Inside a drone's rear wing a wall is needed to close the box ahead of the control surface. Two per aircraft, 120 a year.

Measure outboard from the root fitting's face; the tip fitting's face is at 530. The upper and lower skins are 0.9 mm ASA, 45.5 apart at the root and 27.0 at the tip, tapering evenly about a straight middle line. They are glued to the wall's edges, and so are the rear ends of four ASA ribs to its front face.

Skins and ribs are fast at the root and slide on the spars. At 70 °C, from 20 °C, the tip fitting itself grows 0.9 towards the root.

Two hinge brackets are bonded to the back, at 175 and 350. Each pulls up or down with 10 N, 27 behind the wall.

What decides the material is heat. The wall is glued to ASA skins along its whole length, so it has to grow as they do: it is ASA too, cut by laser from 1.2 mm sheet.

It is a plain symmetrical taper, 525 mm long, 45.2 mm high at the root and 26.7 mm at the tip, which leaves 0.15 mm for glue at each edge. Being symmetrical, the same piece fits either wing.

It starts 0.3 mm from the root fitting and stops 4.3 mm short of the tip. At 70 °C it lengthens by 525 × 95e-6 × 50 = 2.5 mm and the tip comes 0.9 mm nearer, so about 0.9 mm stays open.

A bracket's moment is only 10 × 27 = 270 N mm, and the glued skins hold the wall's edges against it.

CAD program (build123d, mm):

```python
"""Rear web. x runs outboard, with the root fitting's face at x = -772 and the tip fitting's at x = -242; y points up, and z runs through the sheet."""

import math
from build123d import *

BOND = 0.1  # bond line on every glued face
LEADING_X, CREST_X, CAMBER = -127, -12, 7
CHORD, DEPTH = 275, 37
ROOT_Y, TIP_Y, END_Y = -885, -242, -42
SECTIONS = {"front": [(ROOT_Y, CHORD, DEPTH), (TIP_Y, CHORD, DEPTH), (END_Y, CHORD, DEPTH)],
            "rear": [(ROOT_Y, 440, 57), (TIP_Y, 330, 41), (END_Y, CHORD, DEPTH)]}  # y, chord, depth
SKIN_Y = {"front": -846, "rear": -772}  # formed skins lie between a sintered root and tip, with a seam at each
SKIN = 0.9
SEAM = 0.3
GROWTH = 4.3  # skins, ribs and web are of one plastic and fast only at the root; in the sun they slide along the spars into this seam, and the tip grows towards them
WEB_X, WEB = {"front": 70, "rear": 84}, 1.2


def along(table, x, column=1):
    """Straight interpolation in a table of rows that start with their place."""
    a, b = next(((a, b) for a, b in zip(table, table[1:]) if x <= b[0]), table[-2:])
    return a[column] + (b[column] - a[column]) * (x - a[0]) / (b[0] - a[0])


def mean_line(x):
    return -CAMBER * ((x - CREST_X) / (CREST_X - LEADING_X if x < CREST_X else LEADING_X + CHORD - CREST_X)) ** 2


def naca(f):
    """Half the depth of a four-digit NACA section of depth 1, at the share f of its chord."""
    return 5 * (0.2969 * math.sqrt(f) - 0.126 * f - 0.3516 * f ** 2 + 0.2843 * f ** 3 - 0.1015 * f ** 4)


def surface_z(wing, x, y, face):
    """face: 1 upper, -1 lower."""
    return mean_line(x) + face * along([(at, depth * naca((x - LEADING_X) / chord)) for at, chord, depth in SECTIONS[wing]], y)


wing = "rear"

ends, x = (SKIN_Y[wing] + SEAM, TIP_Y - GROWTH), WEB_X[wing] + WEB
with BuildPart() as web:
    with BuildSketch():
        Polygon(*[(y, surface_z(wing, x, y, face) - face * (SKIN + 1.5 * BOND)) for face in (-1, 1) for y in ends[::-face]], align=None)
    extrude(amount=WEB)

result = web.part
```
